A ring-shaped air cushion, 360 mm across and filled to 5 kPa, surrounds a robot's upper arm. We need the sleeve that it is built on. Measure from the cushion's middle along the arm. The arm is a 54 mm square tube with 5 mm corner cuts, and has M3 threads in two opposite sides, at ±13 mm across and 74 mm below the middle. The cushion's two films, with 96.4 mm holes, lie at 44.5 mm above and below. Each is clamped by a screwed cap, 120 mm across, with an M96 × 1.5 thread, and sealed on the sleeve's side by an O-ring of 108 × 3 mm. The films pull outward with 160 N at each end. Four leads up to 5.5 mm thick must pass along one free side of the tube, and a 3 mm lead along the other. Indoors; five a year.

The sleeve has to be airtight, round outside and square inside. At five a year, printing it in rigid resin gives that in one piece. The two M96 threads are then cut on the lathe, since the caps must run true on them.

A flange 120 mm across and 5 mm thick backs each film. Its groove is 2.3 mm deep, so the 3 mm O-ring is squeezed by 23%. The threaded necks stand 8 mm beyond the flanges, which makes the sleeve 105 mm long.

The bore is 87 mm. Two 3 mm webs hold the tube's drilled sides with 0.3 mm of play, and small corner fillings keep it from shifting more than 1 mm the other way. The other two sides stay open, with 16.5 mm from tube to bore for the leads.

The webs run on below as two tabs, 38 mm wide, to reach the M3 threads. The screws thus stay outside the sealed wall, which is 3.5 mm thick between the flanges.

CAD program (build123d, mm):

```python
"""Large core."""

import math
from collections import namedtuple
from functools import cache
from build123d import *

CLEAR = {3: 3.4, 4: 4.5, 5: 5.5, 6: 6.6}


def ring_of(count, radius, first=0):
    return [(radius * math.cos(a), radius * math.sin(a)) for a in (math.radians(first + 360 * k / count) for k in range(count))]


def grid(xs, ys):
    return [(x, y) for y in ys for x in xs]


def four(x, y, cx=0, cy=0):
    return grid((cx - x, cx + x), (cy - y, cy + y))


Servo = namedtuple("Servo", "side corner length horn pilot horn_screws pin across along rear")
H54_200 = Servo(54, 5, 126, 48, 16, tuple(ring_of(8, 19, 22.5)), (0, 12.5), 13, 18, tuple(four(20, 20)))
H54_100 = H54_200._replace(length=108)
REBATE = 1
Yoke = namedtuple("Yoke", "servo top bridge screws holes")  # top: of the cheeks, above the axis
ARM_YOKE = Yoke(H54_200, 43, 7, (-21, -7, 7, 21), ring_of(6, 19.5, 30))


def bridge_top(yoke):
    return yoke.top - REBATE + yoke.bridge


Cushion = namedtuple("Cushion", "d height seat centre screws tee sag")
LARGE = Cushion(360, 130, 44.5, 134, bridge_top(ARM_YOKE) + 11, 35, 0.17)  # filled to 5 kPa
CAP_D = 120
CORE_THREAD = 96
RELIEF = 2.5
CORE_BORE = 87
CORE_FLANGE = 5
CORE_NECK = 8
CORE_WEB, CORE_PLAY, CORE_TAB = 3, 0.3, 38
SEAL_RING = (108, 3)
SEAL_GROOVE = (4, 2.3)
CUT = Mode.SUBTRACT
WAY = {"x": (1, 0, 0), "y": (0, 1, 0), "z": (0, 0, 1)}


def across(axis, at):
    """The sketch plane across an axis: it reads (y, z), (x, z) or (x, y)."""
    return {"x": Plane.YZ.offset(at), "y": Plane.XZ.offset(-at), "z": Plane.XY.offset(at)}[axis]


def segments(corners):
    """A closed outline of corners (x, y) or (x, y, radius) as lines (a, b) and arcs (a, b, centre, counter-clockwise)."""
    bends = []
    for k, c in enumerate(corners):
        p, r = Vector(*c[:2]), c[2] if len(c) > 2 else 0
        u, v = ((Vector(*corners[j % len(corners)][:2]) - p).normalized() for j in (k - 1, k + 1))
        half = math.radians(u.get_angle(v)) / 2
        bends.append((p + u * (r / math.tan(half)), p + v * (r / math.tan(half)), p + (u + v).normalized() * (r / math.sin(half)), v.cross(u).Z > 0, r))
    path = []
    for (a, b, centre, left, r), after in zip(bends, bends[1:] + bends[:1]):
        if r:
            path.append(((a.X, a.Y), (b.X, b.Y), (centre.X, centre.Y), left))
        if (after[0] - b).length > 1e-6:
            path.append(((b.X, b.Y), (after[0].X, after[0].Y)))
    return path


def sketch_of(corners, plane):
    with BuildSketch(plane) as sketch:
        with BuildLine():
            for a, b, *arc in segments(corners):
                if arc:
                    RadiusArc(a, b, math.dist(a, arc[0]) * (-1 if arc[1] else 1))
                else:
                    Line(a, b)
        make_face()
    return sketch.sketch


def prism(corners, start, end, axis="z", mode=Mode.ADD):
    extrude(sketch_of(corners, across(axis, start)), amount=end - start, dir=WAY[axis], mode=mode)


def boss(d, start, end, at=((0, 0),), axis="z", mode=Mode.ADD):
    with BuildSketch(across(axis, start)) as sketch:
        with Locations(*at):
            Circle(d / 2)
    extrude(sketch.sketch, amount=end - start, dir=WAY[axis], mode=mode)


def hole(d, start, end, at=((0, 0),), axis="z"):
    boss(d, start, end, at, axis, CUT)


def turned(profile, mode=Mode.ADD):
    revolve(sketch_of(profile, Plane.XZ), Axis.Z, mode=mode)


def core(size):
    """An airtight sleeve with a flange and a thread at each end. Its webs grip the link, and leave a cable way before and behind it"""
    r, seat, end = CORE_THREAD / 2, size.seat, size.seat + CORE_NECK
    groove, web, screws = (SEAL_RING[0] + SEAL_RING[1]) / 2, H54_100.side / 2 + CORE_PLAY, size.screws - size.centre
    half = [(r - 1, seat - CORE_FLANGE - 4), (r + 3, seat - CORE_FLANGE), (CAP_D / 2, seat - CORE_FLANGE, 1.5), (CAP_D / 2, seat, 1),
            (groove + SEAL_GROOVE[0] / 2, seat), (groove + SEAL_GROOVE[0] / 2, seat - SEAL_GROOVE[1]), (groove - SEAL_GROOVE[0] / 2, seat - SEAL_GROOVE[1]), (groove - SEAL_GROOVE[0] / 2, seat),
            (r - 1.2, seat), (r - 1.2, seat + RELIEF), (r, seat + RELIEF), (r, end - 1), (r - 1, end), (CORE_BORE / 2, end, 1.5)]
    chord = lambda at: math.sqrt((CORE_BORE / 2 + 1.5) ** 2 - at ** 2)
    web_end = [(chord(web), web), (CORE_TAB / 2 + 7, chord(CORE_TAB / 2 + 7)), (CORE_TAB / 2 + 7, web + CORE_WEB)]
    with BuildPart() as part:
        turned([(p[0], -p[1], *p[2:]) for p in half[::-1]] + half)
        for s in (-1, 1):
            prism([(t * x, s * y) for t in (-1, 1) for x, y in web_end[::t]], -end, end)
            prism([(-CORE_TAB / 2, screws - 6, 5), (CORE_TAB / 2, screws - 6, 5), (CORE_TAB / 2, -end), (-CORE_TAB / 2, -end)], s * web, s * (web + CORE_WEB), "y")
            for t in (-1, 1):
                prism([(t * web, s * web), (t * (web - 4.6), s * web), (t * web, s * (web - 4.6))], 2 - end, end - 2)
        hole(CLEAR[3], -CAP_D / 2, CAP_D / 2, grid((-H54_100.across, H54_100.across), (screws,)), "y")
    return part.part


@cache
def make_large_core():
    return core(LARGE)


result = make_large_core()
```
